A mecanum wheel for a toy truck carries nine rollers between two side plates. Design the plate. The wheel's axis is z, and its mid-plane z = 0; one side has z = 0 to 19, the other the same in reverse.

Rollers: 40° apart, centred on a 33.7 mm radius at z = 0, lying at 45° like the threads of a right-hand screw. Each is 37 mm long, 16.6 mm across the middle and 11.8 mm at the ends. It turns on a loose pin, 2 mm by 45 mm, which the plates must hold.

Hub: a 10.8 mm sleeve runs through the centre. Three 2.6 mm screws on a 14.5 mm radius pull together hub bosses that end at z = ±1.5. A disc 44.8 mm across closes each face from z = 16 to 19.

Only the rollers may touch the floor, at a radius of 42 mm. A hard landing may put some 300 N on one roller. 120,000 plates a year.

A right-hand screw stays right-handed when it is turned over, so the same plate can serve both sides of the wheel. A stud and a matching hole at ±60° key two of them back to back.

The pin pockets are open toward the mid-plane. Nine pinned rollers are laid in one plate, and the second closes over them, so no pin needs fixing. Under 300 N each pin end presses on its pocket with about 20 MPa (150 / (2 x 3.8)), which ABS bears.

The rim is a nine-pointed star, with one point behind each roller end. It stays more than 1 mm inside the rolling radius. Notches give each roller 0.2 mm at its ends, and their short sides take the thrust.

In the middle, a 1.5 mm web lies between the hub's bosses, inside a drum with a 1.2 mm wall that also takes the closing disc. The star's sides draft by 10°, and all pockets open along z, so the mould needs no slides.

CAD program (CadQuery, mm):

```python
"""Right-hand wheel plate."""

import math
import cadquery as cq

WALL = 1.5
THIN = 1.2  # hidden walls that carry little
CLEAR_D = 2.9
PIN_D = 2
WHEEL_R = 42
ROLLERS, ROLLER_ANGLE, ROLLER_R, ROLLER_L = 9, 45, 8.3, 37
ROLLER_CIRCLE = WHEEL_R - ROLLER_R
RING_R = 5.9
ROLLER_PIN_L = 45
WHEEL_HALF, TOOTH_Z, TOOTH_DRAFT = 19, 8.2, 10
LUG_AT, LUG_R, VALLEY_R = (33, 14.6), 5, 34.5
DRUM_R = 22.7
RIM_SCREW_CIRCLE, SLEEVE_D = 14.5, 10.8


def tan(degrees):
    return math.tan(math.radians(degrees))


def polar(radius, degrees):
    return radius * math.cos(math.radians(degrees)), radius * math.sin(math.radians(degrees))


def post(tip, root, diameter, draft=0.75):
    """A round boss, or the core of a well, which has its diameter at the tip and grows toward the root."""
    height = root - tip
    cone = cq.Solid.makeCone(diameter / 2, diameter / 2 + height * tan(draft), height, cq.Vector(0, 0, tip))
    return cq.Workplane(obj=cone)


def beside_roller(along, off):
    """(y, z) of a point that lies so far along the first roller, and so far off its axis toward the plate."""
    c, s = polar(1, ROLLER_ANGLE)
    return along * s - off * c, along * c + off * s


def around(tool, k):
    """The tool, turned from the first roller to roller k."""
    return tool.rotate((0, 0, 0), (0, 0, 1), 360 * k / ROLLERS)


def star(z, inset=0):
    """The plate's outline at height z: a round point behind each roller's end, and a valley between."""
    by = inset + (z - TOOTH_Z) * tan(TOOTH_DRAFT)
    lug_angle = math.degrees(math.atan2(LUG_AT[1], LUG_AT[0]))
    point_r, step = math.hypot(*LUG_AT) + LUG_R + 1.5, 180 / ROLLERS
    # distance from the centre to each straight side
    reach = point_r * VALLEY_R * math.sin(math.radians(step)) / math.dist(polar(point_r, 0), polar(VALLEY_R, step))

    outline = cq.Workplane("XY", origin=(0, 0, z))
    for k in range(2 * ROLLERS):
        angle = lug_angle + k * step
        if k % 2 == 0:
            corner, radius, way, facing = point_r, LUG_R - by, 1, angle
        else:
            corner, radius, way, facing = VALLEY_R, 4 + by, -1, angle + 180
        x, y = polar(corner * (1 - by / reach) - way * radius * corner / reach, angle)
        spread = way * math.degrees(math.acos(reach / corner))
        start, middle, end = [
            (x + dx, y + dy) for dx, dy in (polar(radius, facing + turn) for turn in (-spread, 0, spread))
        ]
        outline = outline.lineTo(*start) if k else outline.moveTo(*start)
        outline = outline.threePointArc(middle, end)
    return outline.close().val()


def star_block(start, end, inset=0):
    """The drafted solid between two heights of the star."""
    return cq.Workplane(obj=cq.Solid.makeLoft([star(start, inset), star(end, inset)], True))


def roller_notch(out=WHEEL_R + 4):
    """The V that one roller's end lies in; its short side is the thrust face."""
    end = ROLLER_L / 2 + 0.2
    corners = [beside_roller(end, -16), beside_roller(end, RING_R - 0.3), beside_roller(end - 0.9, RING_R + 0.6),
               beside_roller(8, ROLLER_R + 0.3), beside_roller(-6, ROLLER_R + 2.5)]
    start = DRUM_R + WALL + 0.5
    return cq.Workplane("YZ", origin=(start, 0, 0)).polyline(corners).close().extrude(out - start)


def pin_pocket():
    """Open toward the other plate; takes the end of the first roller's pin."""
    tip, half = ROLLER_PIN_L / 2 + 0.15, PIN_D / 2 + 0.08
    heel = beside_roller(tip, -half)
    section = [beside_roller(14, half), beside_roller(tip, half), heel, (heel[0] + 0.1, TOOTH_Z - 1),
               (9.2, TOOTH_Z - 1)]
    grow = 13 * tan(0.6)  # the pocket has its true width at z = 13
    slot = (
        cq.Workplane("XY")
        .center(ROLLER_CIRCLE, 0)
        .rect(2 * (half + grow), 2 * (30 + grow))
        .extrude(WHEEL_HALF, taper=0.6)
    )
    return cq.Workplane("YZ").polyline(section).close().extrude(WHEEL_R).intersect(slot)


skin = star_block(TOOTH_Z, WHEEL_HALF).faces(">Z").edges().fillet(1.3)
plate = skin.cut(star_block(TOOTH_Z - 1, WHEEL_HALF - WALL, 1.6))

lug_post = post(TOOTH_Z, WHEEL_HALF - 1, 6.2).translate((LUG_AT[0] + 0.5, LUG_AT[1] + 0.9, 0))
for k in range(ROLLERS):
    plate = plate.union(around(lug_post, k))
plate = plate.intersect(skin)

notch, pocket = roller_notch(), pin_pocket()
for k in range(ROLLERS):
    plate = plate.cut(around(notch, k))
for k in range(ROLLERS):
    plate = plate.cut(around(pocket, k))

plate = plate.union(post(0, WHEEL_HALF - 1, 2 * (DRUM_R + THIN - 0.3), 1))
plate = plate.cut(post(WALL, WHEEL_HALF + 1, 2 * (DRUM_R - 0.3), 1))

bores = (
    cq.Workplane("XY", origin=(0, 0, -1))
    .circle((SLEEVE_D + 0.3) / 2)
    .polarArray(RIM_SCREW_CIRCLE, 0, 360, 3)
    .circle(CLEAR_D / 2)
    .pushPoints([polar(RIM_SCREW_CIRCLE, -60)])
    .circle(3.15 / 2)
    .extrude(4)
)
plate = plate.cut(bores)
plate = plate.union(post(-1.4, 0, 2.8, 3).translate((*polar(RIM_SCREW_CIRCLE, 60), 0)))

result = plate
```
